- Clamps a wire of up to 25 mm² in a breaker's terminal. Each breaker has four, so 1,200,000 are needed a year.
- Datum: top of the copper tongue, on which the screw's end stands and turns.
- Cage: M5 x 0.8 thread through two steel laps, together 4.05 mm high. They start on the tongue and climb 7 mm as the screw turns.
- Tightening: 2 N·m, so about 2 / (0.2 x 0.005) = 2,000 N on the tongue.
- Tools: size 2 cross driver, or a 1 x 5.5 mm blade.
- Case above the screw: room 7.8 mm wide up to 13.6 mm, open to the side and narrowing to 5.2 mm at 14.6 mm. A 6.8 mm driver hole cuts into its slopes from 14 mm up. The screw enters from the side before the case is closed and must never come out through the hole.
- Indoor air, -25 to +40 °C.

This screw stays at one height while the cage climbs its thread. The cage needs 4.05 + 7 = 11.05 mm, so the thread is 11.2 mm long and the shank 12 mm.

At 1.2 million a year it is cold headed, with the thread rolled. The boron steel is tempered to class 8.8 and zinc plated. At 2 N·m the 4 mm thread root sees 16 x 2,000 / (π x 4³) = 159 N/mm² in torsion; with the thrust it comes to about 320, half its yield.

The head is 7.6 mm across, too wide for the 6.8 mm hole, and its rim ends just under the roof. Above the rim it tapers to 5 mm, to follow the narrowing room.

The recess is a cross with one pair of wings lengthened to 5.8 mm, so a 5.5 mm blade fits too. Its point ends level with the top of the thread and does not weaken the threaded core. The lower end is a 4 mm flat, which spreads the thrust over the copper.

CAD program (OpenSCAD, mm):

```openscad
// Terminal screw.

$fn = 96;
eps = 0.01;

SCREW_D = 5;
SCREW_L = 12;
HEAD_D = 7.6;
HEAD_RIM = 1.5;
HEAD_H = 2.5;
SCREW_TOP = SCREW_L + HEAD_H;
RECESS_SPAN = 4.7;
RECESS_SLOT = 5.8;
RECESS_W = 1.1;
WING_DEPTH = 1.9;
RECESS_CORE = [2.8, 2.3];  // diameter at the top and at the bottom
RECESS_DEPTH = 2.7;

SCREW_HEAD = [
    [SCREW_D / 2, SCREW_L],
    [HEAD_D / 2, SCREW_L],
    [HEAD_D / 2, SCREW_L + HEAD_RIM],
    [2.5, SCREW_TOP],
    [RECESS_CORE[0] / 2, SCREW_TOP],
    [RECESS_CORE[1] / 2, SCREW_TOP - RECESS_DEPTH],
    [0, SCREW_TOP - RECESS_DEPTH - 0.6]
];

// Revolved about z from (r, z) corners.
module round_part(profile) {
    rotate_extrude()
        polygon(profile);
}

module cross() {
    square([RECESS_SLOT, RECESS_W], center = true);
    square([RECESS_W, RECESS_SPAN], center = true);
}

module screw() {
    difference() {
        round_part(concat([[0, 0], [SCREW_D / 2 - 0.5, 0], [SCREW_D / 2, 0.5]], SCREW_HEAD));
        translate([0, 0, SCREW_TOP - WING_DEPTH])
            linear_extrude(WING_DEPTH + eps)
                cross();
    }
}

screw();
```
